A hydraulic cylinder pushes the boom's sliding beam in and out. Its rod needs an anchor under the beam, 20 a year.

Datum is the cylinder pin's axis, which lies across the beam. The beam's underside is 33.25 mm above it. Two M10 × 20 screws come down through the beam's 4.76 mm lower wall, 18 mm before and behind the pin.

The rod eye is 20 mm wide and 32 mm in outside diameter. The pin is a shoulder screw with a 16 mm shank 40 mm long and an M12 end; its head takes 11 mm on one side, its lock nut 15 mm on the other. The whole anchor travels through a frame opening that is 80 mm wide and ends 28 mm below the pin.

The cylinder has a 25 mm bore and a 16 mm rod. At 120 bar it pulls with up to 3.4 kN and pushes with up to 5.9 kN. Outdoors, with little grease.

The push, the larger force, acts 33 mm below the beam, so it tries to tear the anchor off as well as slide it: 5.9 kN × 33 mm is 195 N m. With a 60 mm foot the more heavily loaded M10 screw feels about 3.8 kN, a small part of its preload.

I saw a block from bright S355 flat bar, 41 × 54 mm in section, and mill one slot. It needs no welding, so the pin hole stays square. The slot is 21 mm wide for the 20 mm eye and ends 18 mm above the pin, which clears the eye by 2 mm.

Above it 15 mm of steel remains, just the length of thread that the screws offer. The cheeks are 10 mm thick, or 8.6 mm under the lock nut, and see up to 21 MPa under the pin. The lock nut ends 34 mm from the middle, inside the opening. The block is tumbled and zinc plated.

The block is 41.3 mm wide and the pin's shank only 40 mm long, so on a plain cheek the lock nut would seat on the rim of the 16 mm hole, less than 1 mm wide, and not on the shank. The cheek under the nut therefore has a spot face 28 mm across and 1.5 mm deep, and the shank stands 0.2 mm proud of it for the nut.

The part in build123d (millimetres):

```python
"""Rod clevis."""

from build123d import *

SIDES = (-1, 1)  # before and behind the pin
EYE_PIN = 16
CLEVIS_GAP = 21
BEAM = 63.5
BEAM_Z = 800
REACH_EYE = (-50, 735)
CLEVIS = (60, 41.275, 53.975)
CLEVIS_THROAT = EYE_PIN + 2
CLEVIS_SCREWS = 18
NUT_SEAT = (28, 1.5)  # spot face, across and deep: the lock nut seats on the pin's shank


def outline(corners, plane=Plane.XY):
    """A sketch through corners (x, y) or (x, y, radius)."""
    with BuildSketch(plane) as face:
        with BuildLine():
            Polyline(*[c[:2] for c in corners], close=True)
        make_face()
        for x, y, radius in (c for c in corners if len(c) == 3):
            fillet(face.vertices().sort_by_distance((x, y, 0))[0], radius)
    return face.sketch


def panel(xs, ys, radius=0, plane=Plane.XY):
    """A rectangle between two x and two y."""
    corners = [(xs[0], ys[0]), (xs[1], ys[0]), (xs[1], ys[1]), (xs[0], ys[1])]
    return outline([(*c, radius) if radius else c for c in corners], plane)


def about(middle, size):
    return middle - size / 2, middle + size / 2


def discs(points, d, plane=Plane.XY):
    with BuildSketch(plane) as face:
        with Locations(*points):
            Circle(d / 2)
    return face.sketch


def cut(sketch, reach=2000):
    extrude(sketch, reach, both=True, mode=Mode.SUBTRACT)


def holes(points, d, plane=Plane.XY, reach=2000):
    cut(discs(points, d, plane), reach)


def block(xs, ys, zs, radius=0, mode=Mode.ADD):
    extrude(panel(xs, ys, radius, Plane.XY.offset(zs[0])), zs[1] - zs[0], mode=mode)


top = BEAM_Z - BEAM / 2 - REACH_EYE[1]
with BuildPart() as clevis:
    block(about(0, CLEVIS[0]), about(0, CLEVIS[1]), (top - CLEVIS[2], top))
    cut(panel(about(0, CLEVIS_GAP), (-CLEVIS[2], CLEVIS_THROAT), 0, Plane.YZ))
    holes([(0, 0)], EYE_PIN, Plane.XZ)
    holes([(0, 0)], NUT_SEAT[0], Plane.XZ.offset(-CLEVIS[1] / 2), NUT_SEAT[1])
    holes([(s * CLEVIS_SCREWS, 0) for s in SIDES], 10)

result = clevis.part
```
